- Takes liquid refrigerant from a condenser to the filter drier below it, in a cooler of which 3,000 are made a year.
- Datum: the mouth of the condenser's last tube. It faces left and has a 6.2 mm bore, free for at least 10 mm.
- Drier: its inlet also faces left, 36.9 mm lower and 3 mm further right, in the same vertical plane. Socket 6.2 mm, 10 mm deep.
- The housing's side wall stands 25 mm to the left of the datum. It is part of the cover, which goes on after the tube is brazed.
- Pressure up to 24 bar; liquid at about 64 °C.
- Both joints must stay tight for life and are made in place, with the condenser already fixed. The drier, 25 g, hangs only on its 2 mm capillary until then; afterwards this tube helps to carry it.

Both mouths face the same way, so the tube is a flat U that enters them together from the left. Soft copper, 6 x 0.5 mm, suits the 6.2 mm sockets: 0.1 mm of gap all round draws in the braze.

Hoop stress at 24 bar is 2.4 MPa x 5 / (2 x 0.5) = 12 MPa, about a third of what annealed copper yields at. The drier's weight, 0.25 N at 53 mm from the upright leg, bends the tube by 13 N·mm at most; over a section modulus of 11 mm³ that is only 1.2 MPa.

The two bends have a 12 mm centre-line radius, twice the diameter, which a bender forms without wrinkling. The upright leg stands 17 mm left of the condenser's mouth. That leaves a straight end of 15 mm at the condenser and 18 mm at the drier, so 10 mm can sit in each socket before the bend begins. The tube's outside still clears the housing wall by 5 mm.

The cut length is about 84 mm.

The model, in CadQuery:

```python
"""Liquid tube, in the cooler's coordinates: x to the right, y to the rear, z up. The datum, the condenser's mouth, lies at (-117, -51.25, 424.9)."""

from math import radians, sin
import cadquery as cq

SHEET = 1
PLENUM_X = 111
TUBE_PITCH = 21
ROW_PITCH = TUBE_PITCH * sin(radians(60))
TUBE_STUB = 5
CONDENSER, CONDENSER_AT = (5, 2 * PLENUM_X), cq.Vector(0, -88, 434)
PIPE = 6
PIPE_WALL = 0.5
PIPE_R = 12
SOCKET = 10
RISER_X = -134
DRIER_X = -114
DRIER_Z = 388


def tube_holes(coil):
    """(y, z) of a coil's tubes as the refrigerant passes them: forward along the upper row, back along the lower."""
    upper = [((coil[0] / 2 - 0.25 - i) * TUBE_PITCH, ROW_PITCH / 2) for i in range(coil[0])]
    return upper + [(-y, -z) for y, z in upper]


def mouths(coil, at):
    return [at + cq.Vector(-coil[1] / 2 - SHEET - TUBE_STUB, y, z) for y, z in tube_holes(coil)]


CONDENSER_MOUTHS = mouths(CONDENSER, CONDENSER_AT)
SEATED = cq.Vector(SOCKET, 0, 0)
LIQUID = CONDENSER_MOUTHS[-1]
start = LIQUID + SEATED

LIQUID_ROUTE = (
    cq.Workplane("XZ", origin=(0, start.y, 0))
    .moveTo(start.x, start.z)
    .lineTo(RISER_X + PIPE_R, start.z)
    .tangentArcPoint((RISER_X, start.z - PIPE_R), relative=False)
    .lineTo(RISER_X, DRIER_Z + PIPE_R)
    .tangentArcPoint((RISER_X + PIPE_R, DRIER_Z), relative=False)
    .lineTo(DRIER_X + SOCKET, DRIER_Z)
)

result = (
    cq.Workplane("ZY", origin=start.toTuple())
    .circle(PIPE / 2)
    .circle(PIPE / 2 - PIPE_WALL)
    .sweep(LIQUID_ROUTE)
)
```
